For each of 200,000 servos a year, one upper bearing for the output shaft. Heights are in mm from the mouth of its seat.
- Seat: in an ABS cover, bore 8.2 +0.03/-0.06, ending at 2.2 in a shoulder with a 6.6 hole and a 0.3 corner radius, and a 45 degree lead-in at the mouth. The bearing goes in from the mouth and must stay put by itself.
- Shaft: acetal journal 6.0 0/-0.08. Its shoulder runs 0.2 below the mouth, so nothing may stand out there.
- Load: up to 68 N sideways at stall.
- Motion: swings of up to 100 degrees each way, at 400 degrees a second.
- Light grease, dust, -20 to 60 °C. The shaft must never bind.

68 N on a 6 mm journal over 1.9 mm of bore is 6 MPa, and the motion is slow, so a plain moulded ring of PA6 is enough.

The press fit decides the sizes. I make the outside 8.28 +0.05/-0.04, which is 0.01 to 0.19 mm tight in the seat. The wall is only about 1 mm thick, so I expect three quarters or more of that squeeze to reach the bore. A bore moulded at 6.0 would grip the shaft. I mould it 6.2 +0.08/0 instead. By estimate that leaves 0.02 mm of play at the tight limits, just none there at 60 °C, 0.35 at the loose limits and about 0.12 at the nominal sizes. Both diameters need gauging.

The ring is 2.2 mm high, flush with the mouth. A 0.3 mm chamfer on the leading outer edge starts the press and clears the seat's corner; another at the bottom of the bore guides the shaft in.

The part in CadQuery (millimetres):

```python
"""Bushing."""

import cadquery as cq

LEAD_IN = 0.3
BUSHING_H = 2.2
BUSHING_SEAT_D = 8.2
BUSHING_PRESS = 0.08
BUSHING_BORE = 6.2
BUSHING_D = BUSHING_SEAT_D + BUSHING_PRESS


bushing = (
    cq.Workplane("XY")
    .circle(BUSHING_D / 2)
    .circle(BUSHING_BORE / 2)
    .extrude(BUSHING_H)
    .faces(">Z")
    .edges(cq.selectors.RadiusNthSelector(-1))
    .chamfer(LEAD_IN)
    .faces("<Z")
    .edges(cq.selectors.RadiusNthSelector(0))
    .chamfer(LEAD_IN)
)

result = bushing
```
